This bar spans two uprights of a treatment table and carries a pushing head that slides along it and tilts with it. Datum: midway between the hubs, near end positive.

- Hubs with inner faces at ±287 mm. The near hub has a plain 28 mm bore, 23 mm deep, in which the bar turns.
- A screw with a 5.5 mm point in that hub, at 302 mm, must keep the bar from moving endwise.
- An 8 mm stop pin stands across the bar at 292.5 mm.
- Far end: a brake cone with a 23 mm spigot, 30 mm long, shoulder at -282 mm, cross-pinned with 8 mm at -267 mm.
- The head's clamp has a 32 mm bore and slides 100 mm each way. A 5.5 mm screw point reaches 1.8 mm into the bar's underside, to carry the tilting moment and end the slide.
- Loads: 300 N across the bar, and 69 N m of twist to the far end.
- 200 a year.

Sliding, clamping and wiping call for a smooth bar that does not rust, so it is stainless 304, turned from oversize tube and ground to 31.95 mm.

The wall is 5 mm, because the keyway takes 2 mm of it and 3 mm must remain behind the key. Bending strength follows easily: 300 N at mid-span gives 43 N m on about 2,500 mm3, or 17 MPa, and the bar sags 0.15 mm.

The keyway is 6 mm wide, with 224 mm between the centres of its round ends, so its ends are the slide's stops. It is made for a key, since a screw's point is too small for the tilting moment: 69 N m at 15 mm radius is 4.6 kN, which on the point's 5.5 mm, by the 1.5 mm of side that the bar's curve leaves it, makes about 560 MPa, and 304 yields at about 210 MPa. Unless the clamp's grip took most of the moment, the point would dent the keyway and the head would get slack. The clamp's designer is therefore asked for a round-ended key 6 mm wide and 30 mm long in place of the point, as deep in the bar, put in from below through a slot once the bar is in and held by a screwed plate. The keyway has a sliding fit on that key; the moment puts about 130 MPa on the key's 24 mm of straight side, and the head slides 100 mm each way. The bar must not be used with the point alone, which would have 0.5 mm of play in the keyway and slide 112 mm. At the near end a 27.95 mm journal runs in the hub, with a shoulder 0.2 mm short of the hub's face. A groove 6 mm wide and 1.5 mm deep takes the retaining screw while the bar still turns. The far end is bored to 23 mm for 31 mm. There 69 N m puts about 3 kN on each side of the 8 mm pin, or 60 MPa in shear.

The part in OpenSCAD (millimetres):

```openscad
// Crossbar.

$fn = 96;

eps = 0.01;

SLIP = 0.05;  // running clearance, off the shaft
LEAD_IN = 0.5;
BAR_D = 32;
BAR_WALL = 5;
JOURNAL_D = 28;
HUB_Y = 287;
HUB_BORE_L = 23;
CONE_Z = [-5, 12];
CONE_SPIGOT_D = 23;
CONE_SPIGOT_L = 30;
CONE_PIN_Z = -20;
CONE_PIN_D = 8;
STOP_PIN_D = 8;
STOP_PIN_Z = 5.5;
KEEPER_Z = 15;
KEEPER_W = 6;
KEEPER_DEPTH = 1.5;
BAR_SHOULDER = HUB_Y - 0.2;
BAR_ENDS = [-HUB_Y - CONE_Z[0], HUB_Y + HUB_BORE_L - 1];  // far and near end
CROSS = 100;
KEY_L = 30;  // the clamp's round-ended key, over its ends
KEYWAY_W = 6;  // sliding fit on the key
BAR_KEYWAY = 2;

// A cross hole right through the bar, along y.
module bore(d, z) {
    translate([0, 0, z])
        rotate([90, 0, 0])
            cylinder(h = BAR_D + 2 * eps, d = d, center = true);
}

// A round-ended slot along z, sunk into the -y side of the bar.
module keyway(length, width, depth) {
    hull()
        for (z = [-length / 2, length / 2])
            translate([0, depth - BAR_D / 2, z])
                rotate([90, 0, 0])
                    cylinder(h = depth + eps, d = width);
}

KEEPER_GROOVE = [HUB_Y + KEEPER_Z - KEEPER_W / 2, HUB_Y + KEEPER_Z + KEEPER_W / 2];

outer = (BAR_D - SLIP) / 2;
journal = (JOURNAL_D - SLIP) / 2;
inner = BAR_D / 2 - BAR_WALL;
spigot = CONE_SPIGOT_D / 2;
far = BAR_ENDS[0];
near = BAR_ENDS[1];
first = KEEPER_GROOVE[0];
last = KEEPER_GROOVE[1];
groove_floor = JOURNAL_D / 2 - KEEPER_DEPTH;
socket = far + CONE_SPIGOT_L + 1;

// The half section (radius, z) of the turned bar.
module half_section() {
    polygon([
        [inner, near],
        [journal - LEAD_IN, near],
        [journal, near - LEAD_IN],
        [journal, last],
        [groove_floor, last],
        [groove_floor, first],
        [journal, first],
        [journal, BAR_SHOULDER],
        [outer - LEAD_IN, BAR_SHOULDER],
        [outer, BAR_SHOULDER - LEAD_IN],
        [outer, far + LEAD_IN],
        [outer - LEAD_IN, far],
        [spigot + LEAD_IN, far],
        [spigot, far + LEAD_IN],
        [spigot, socket],
        [inner, socket + 1]
    ]);
}

difference() {
    rotate_extrude() half_section();
    keyway(2 * CROSS + KEY_L - KEYWAY_W, KEYWAY_W, BAR_KEYWAY);
    bore(STOP_PIN_D, HUB_Y + STOP_PIN_Z);
    bore(CONE_PIN_D, -HUB_Y - CONE_PIN_Z);
}
```
